We need 40 fins a year for the wing tips of a small flying wing, one shape for both sides. Each keeps the aircraft straight and takes the first touch when a tip lands, up to 30 N from below. I want at least 1 dm² per fin.

Coordinates start at the tip's leading edge, x aft along the tip chord and y up, in mm. The tip is a flat face 151 long and up to 16 thick. Its trailing edge lies between y = 6 and 9, and an elevon swings behind it. At x = 75 the wing's underside is at y = −2. Hard points for 2.2 mm screws, 9.5 long, are at (21, 1.5) and (108, 6). The aircraft rests on keels whose soles are at y = −24, and the fin must stay above them. Storage allows x up to 260 and y up to 320.

One flat shape can serve both tips if nothing on it is handed, so I cut it by laser from 3 mm foam sheet, which is light so far from the centre.

The fin sweeps up and back to a top edge at about y = 116, and its rear corner ends at x = 204. The area is about 1.2 dm². Its top corners have a 5 mm radius.

The lower edge is a curved skid. It reaches y = −16 at x = 75, some 14 mm below the wing's skin, so it meets the grass before the wing does. That is still 8 mm above the keels' soles.

Foam is weak round a screw, so glue over the tip's face, more than 1,000 mm², carries the 30 N at under 0.03 MPa. Two 2.5 mm holes take the screws, which place the fin and hold it as a second fastening.

CAD program (CadQuery, mm):

```python
"""Winglet."""

import cadquery as cq

WINGLET_T, WINGLET_R = 3, 5
WINGLET_TOP = [(171, 115), (207, 118)]
WINGLET_NOSE, WINGLET_HEEL = (0, 1.5), (152.5, 8.5)
WINGLET_SKID = [(0, -1), (25, -8.5), (50, -15), (75, -16), (107, -12), (130, -4.5)]
WINGLET_SCREWS = [(21, 1.5), (108, 6)]
TAPPING_CLEAR = 2.5

winglet = (
    cq.Workplane("XY")
    .moveTo(*WINGLET_SKID[0])
    .spline([*WINGLET_SKID[1:], WINGLET_HEEL], includeCurrent=True)
    .lineTo(*WINGLET_TOP[1])
    .lineTo(*WINGLET_TOP[0])
    .lineTo(*WINGLET_NOSE)
    .close()
    .pushPoints(WINGLET_SCREWS)
    .circle(TAPPING_CLEAR / 2)
    .extrude(WINGLET_T / 2, both=True)
    .edges("|Z")
    .filter(lambda e: e.Center().y > WINGLET_TOP[0][1] - WINGLET_R)
    .fillet(WINGLET_R)
)

result = winglet
```
